A forward camera on a drone looks out through a round glass window, 20 mm in diameter and 2 mm thick, and something must hold that window and shade it. The datum is the flat floor of a printed nylon recess, with a 22.3 mm hole through its 2 mm thickness. The camera's 12 mm lens comes through this hole on the same axis and ends 4 mm in front of the floor; it must not touch the glass. Around the hole, at least 30 mm of the floor is flat. The front must stay within 11 mm of the floor, or it stands out of the nose's sloping face. The joint has to keep out rain, and loads are only those of a 1.6 g glass. Each aircraft has two cameras, so 200 are needed a year.

Everything here is round and concentric, so the part is turned from 6061 and anodised black against stray light.

A 22 mm spigot, 2 mm long, centres it in the nylon hole and ends flush with the back of the floor. The 30 mm flange gives a glue face 4 mm wide, which also seals.

The glass rests on a shelf 6 mm above the floor, 2 mm clear of the lens. Its bore is 20.1 mm, leaving a thin glue line, and the shelf is 1.5 mm wide. Below it the bore is 17.1 mm, well clear of the 12 mm lens. In front of the glass the bore opens in a cone to 26 mm, so the hood shades the window without narrowing the view more than it must. The whole ring stands 11 mm high.

The model, in CadQuery:

```python
"""Nose lens ring."""

import cadquery as cq

BOND = 0.1
EYE_D = 30
EYE_SPIGOT = 22
EYE_GLASS = 20


def lathed(outside, bore):
    return cq.Workplane("XZ").polyline([*outside, *bore[::-1]]).close().revolve(360, (0, 0, 0), (0, 1, 0))


def lens_ring(d, high, spigot, glass, seat):
    """A hood with a seat for its glass, on a spigot."""
    r, g = d / 2, (glass + BOND) / 2
    return ([(r - 0.6, high), (r, high - 0.6), (r, 0), (spigot / 2, 0), (spigot / 2, -1.7), (spigot / 2 - 0.3, -2)],
            [(r - 2, high), (r - 2, high - 1), (g, seat + 2), (g, seat), (g - 1.5, seat), (g - 1.5, -2)])


EYE_RING = lens_ring(EYE_D, 11, EYE_SPIGOT, EYE_GLASS, 6)

result = lathed(*EYE_RING)
```
